Holds an infrared lamp in the side wall of a toy quadcopter that senses hands. A sensitive receiver sits inside the same body, so no light may leak inward. Sizes in mm from the front of the lamp's flange, outward positive.

- Lamp: 3 across and 4.2 long in front of the flange. The flange is 3.8 across and 1 thick. Two 0.5 square legs, 2.54 apart, leave the back.
- The wall is 0.8 thick and leans with its draft, so that over the opening's height it lies between 2.9 and 3.9. Its 4.6 wide opening has a round top. A separate saddle, hollowed to the same round, closes it from below, up to 1.45 under the sleeve's axis.
- The lamp goes in from the front, by hand, and must stay in when bumped.
- No adhesive.
- 800,000 a year.

Black silicone blocks the light, stretches over the lamp's flange and grips the wall, so one moulded piece does all three jobs.

The bore is 2.8 mm for a 3 mm lamp. Behind it is a pocket for the flange: once the flange has snapped in, the narrower bore holds it. The mouth is flared to start the lamp, and stands 0.4 mm beyond the lamp's tip, so the rubber takes the first bump.

The back is closed by 0.8 mm of silicone. Only two 0.4 mm holes pass through it, for the legs. They are smaller than the 0.5 mm square leg even across its flats, so that the silicone stretches tight round the whole leg. A 0.6 mm round hole would leak light: the leg would touch it only at its corners, and leave a gap of about 0.05 mm along each flat.

Outside, a groove 1.05 mm wide takes the wall. Its floor is 4.8 mm across, so the opening's round top and the saddle each squeeze it by 0.1 mm. The 5.6 mm rims on both sides keep the sleeve from moving in or out.

The part in OpenSCAD (millimetres):

```openscad
// Sleeve. Light shield and grommet of a side emitter, closed behind the lamp; z = 0 is the front of the lamp's flange, which snaps in from the mouth.

$fn = 96;

eps = 0.01;

THIN = 0.8;  // the closed back
LED_D = 3;
LED_FLANGE = 3.8;
LED_FLANGE_H = 1;
LEG = 0.5;
LEG_PITCH = 2.54;
SLEEVE_D = 5.6;
SLEEVE_NECK = 4.6;
SLEEVE_L = 4.6;
SLEEVE_LIP = 0.7;
SLEEVE_GROOVE = 1.05;

bore = LED_D / 2 - 0.1;
r = SLEEVE_D / 2;
neck = SLEEVE_NECK / 2 + 0.1;
lip = SLEEVE_L - SLEEVE_LIP;
back = SLEEVE_L - SLEEVE_LIP - SLEEVE_GROOVE;
end = -LED_FLANGE_H - THIN;

module sleeve() {
    difference() {
        rotate_extrude()
            polygon([
                [bore, 0.3], [bore + 0.2, 0],
                [LED_FLANGE / 2, 0], [LED_FLANGE / 2, -LED_FLANGE_H],
                [0, -LED_FLANGE_H], [0, end],
                [r, end], [r, back],
                [neck, back], [neck, lip],
                [r, lip], [r, SLEEVE_L - 0.2], [r - 0.2, SLEEVE_L],
                [bore + 0.2, SLEEVE_L], [bore, SLEEVE_L - 1.5]
            ]);

        // holes for the legs, tight even on their flats
        for (side = [-1, 1])
            translate([0, side * LEG_PITCH / 2, end - eps])
                cylinder(r = LEG / 2 - 0.05, h = THIN + 2 * eps);
    }
}

sleeve();
```
